- Closes the opening in a plastic side cover through which the ink cartridge is changed every few weeks.
- Datum: lower front corner; y back, z up.
- It lies in a rebate 2 mm deep. The rebate's edge runs 0.4 mm inside the outline (0, 0), (298, 0), (298, 110), (112, 110), (39, 68), (0, 30), whose corners are rounded with 12, 12, 12, 60, 100 and 30 mm.
- An M4 thread at (285, 88) takes a coin-slotted screw with an 18 mm head.
- A 10 mm magnet lies flush in the rebate's floor at (14, 14).
- It must look like the light grey cover and be flush with it.
- 400 a year.

One screw at the rear and a magnet at the front are all that hold this door, so it has to be steel. That also saves a mould: a flat blank of 2 mm DC01 is laser-cut and painted light grey like the cover.

At 2 mm it fills the rebate and lies flush. Its edge runs 1 mm inside the given outline, which leaves a gap of 0.6 mm all round at the rebate's floor. The gap takes paint and the cover's moulding tolerance.

A 4.5 mm hole takes the M4 screw, whose 18 mm head covers it well. There is no hinge and no bend; the operator undoes the screw with a coin and then pulls the door off by a finger hole of 20 mm at (270, 45), where the cover is open behind it. Without this hole the door would stay where it is: the magnet still holds it, the rebate's floor backs its edge, and no finger enters a gap of 0.6 mm. The hole lies about 20 times as far from the door's front edge as the magnet does, so a light pull tips the door off the magnet. The hole's rim is deburred before painting. A sheet steel guard 15 mm behind the door keeps the finger out of the machine.

The model, in build123d:

```python
"""Door, drawn where it sits in the machine: the brief's datum lies at y = 226, z = 130, and x runs inward from the outer face."""

import math
from build123d import *

CLEAR = {2.5: 2.9, 3: 3.4, 4: 4.5, 5: 5.5, 6: 6.6}
DOOR = ((226, 130), (524, 130), (524, 240), (338, 240), (265, 198), (226, 160))
DOOR_SCREW = (511, 218)
FINGER_HOLE, FINGER_HOLE_D = (496, 175), 20  # to pull the door off its magnet; the cover is open behind it


def tan(angle):
    return math.tan(math.radians(angle))


def sin(angle):
    return math.sin(math.radians(angle))


X = Vector(1, 0, 0)


def yz(x=0):
    return Plane.YZ.offset(x)


def outline(*corners):
    """A closed sketch through corners (u, v) or (u, v, radius)."""
    area = sum(a[0] * b[1] - a[1] * b[0] for a, b in zip(corners, corners[1:] + corners[:1]))
    corners = corners if area > 0 else corners[::-1]
    points, ends, edges = [Vector(*c[:2]) for c in corners], [], []
    for k, (corner, point) in enumerate(zip(corners, points)):
        radius = corner[2] if len(corner) > 2 else 0
        back, on = (points[k - 1] - point).normalized(), (points[(k + 1) % len(points)] - point).normalized()
        half = back.get_angle(on) / 2
        reach = radius / tan(half) if radius else 0
        ends.append((point + back * reach, point + on * reach))
        if radius:
            edges.append(Edge.make_three_point_arc(ends[-1][0], point + (back + on).normalized() * (radius / sin(half) - radius), ends[-1][1]))
    edges += [Edge.make_line(a[1], b[0]) for a, b in zip(ends, ends[1:] + ends[:1]) if (a[1] - b[0]).length > 1e-6]
    face = Face(Wire(edges))
    return face if face.normal_at().Z > 0 else -face


def prism(plane, sketch, amount, taper=0):
    """The sketch, laid on the plane and drawn along its normal; a positive taper narrows it."""
    face = plane * sketch
    if not taper:
        return Solid.extrude(face, plane.z_dir * amount)
    solid = Solid.extrude(face, plane.z_dir * amount)
    sides = [f for f in solid.faces() if abs(f.normal_at().dot(plane.z_dir)) < 0.5]
    return solid.draft(sides, plane if amount > 0 else plane.reverse(), taper)


def rod(at, way, d, length):
    return Solid.make_cylinder(d / 2, length, Plane(at, z_dir=way))


def cut(*solids):
    add(list(solids), mode=Mode.SUBTRACT)


def holes(points, way, d, depth):
    """Plain holes, from each point along way."""
    cut(*[rod(p, way, d, depth) for p in points])


def inset(face, distance):
    return Face(face.outer_wire().offset_2d(-distance, Kind.INTERSECTION)) if distance else face


DOOR_T = 2


def door_sketch(grow):
    (a, b, c, d, e, f) = DOOR
    return inset(outline((*a, 12), (*b, 12), (*c, 12), (*d, 60), (*e, 100), (*f, 30)), 1 - grow)


with BuildPart() as door:
    add(prism(yz(0), door_sketch(0), DOOR_T))
    holes([(0, *DOOR_SCREW)], X, CLEAR[4], DOOR_T)
    holes([(0, *FINGER_HOLE)], X, FINGER_HOLE_D, DOOR_T)

result = door.part
```
